A van's rear axle is held sideways by a rod, which pushes and pulls with up to 4.6 kN on the foot of a post under the left frame rail; that post needs support from the opposite rail, in 400 vans a year, under road spray. In the cross plane of the rod, measured from the midline and up from the road, the post is a tube 30 mm wide in that plane, 40 mm deep and with 2 mm walls, running from 200 mm left at 530 mm height to 335 mm left at 266 mm, and the rod acts at 242 mm; the right rail offers an upright inner face 180 mm right of the midline, from 530 to 610 mm. The rod crosses below, and its right end lifts about 75 mm from 252 mm.

Left alone, the post would be a cantilever: 4,600 N x 288 mm on a section modulus of about 2,350 mm³ is over 500 MPa. It needs a strut, and a straight one loaded along its length is the lightest.

I set it low on the post, at 300 mm, and let it rise 28 degrees to the other rail's face at 555 mm. It stays above the rod all the way across. The strut's line passes 156 mm from the post's top, so it carries 4.6 x 288/156 = 8.5 kN.

Square tube of 25 x 25 x 1.5 mm in S235 has about 135 mm², so that is 63 MPa. At 544 mm length its Euler load is near 86 kN, so it would yield before it buckled. It is sawn from stock with two different mitres, 55 degrees against the leaning post and 28 degrees against the upright rail. Both ends then seat flat and can be welded all round.

CAD program (build123d, mm):

```python
"""Rod brace. Takes the lateral rod's force from its post up to the other rail.

Drawn along its own length, not as it lies in the van: the origin is the middle of the end on the post, Z runs up to the other rail, and X points to the strut's upper side.
"""

import math
from build123d import *

def sin(degrees):
    return math.sin(math.radians(degrees))


def cos(degrees):
    return math.cos(math.radians(degrees))


def tan(degrees):
    return math.tan(math.radians(degrees))


RAIL_X = 200
RAIL_Z = 530
ROD_POST_Z = 266
BRACE_Z = (300, 555)
ROD_X = 335


def rod(d, a, b, mode=Mode.ADD):
    a, b = Vector(a), Vector(b)
    add(Solid.make_cylinder(d / 2, (b - a).length, Plane(a, z_dir=b - a)), mode=mode)


ROD_POST_LEAN = math.degrees(math.atan2(ROD_X - RAIL_X, RAIL_Z - ROD_POST_Z))
BRACE_X = ROD_X - (BRACE_Z[0] - ROD_POST_Z) * tan(ROD_POST_LEAN) - 15 / cos(ROD_POST_LEAN)
BRACE_SPAN = BRACE_X + RAIL_X - 20
BRACE_RISE = math.degrees(math.atan2(BRACE_Z[1] - BRACE_Z[0], BRACE_SPAN))
w = 25
h = 25
wall = 1.5
length = BRACE_SPAN / cos(BRACE_RISE)
start = BRACE_RISE + ROD_POST_LEAN
end = BRACE_RISE
holes = ()

with BuildPart() as part:
    with BuildSketch(Plane.XY.offset(-w)):
        RectangleRounded(w, h, 2 * wall)
        RectangleRounded(w - 2 * wall, h - 2 * wall, wall, mode=Mode.SUBTRACT)
    extrude(amount=length + 2 * w)
    split(bisect_by=Plane((0, 0, 0), z_dir=(-sin(start), 0, cos(start))))
    split(bisect_by=Plane((0, 0, length), z_dir=(sin(end), 0, -cos(end))))
    for x, z, d in holes:
        rod(d, (x, -h, z), (x, h, z), Mode.SUBTRACT)

result = part.part
```
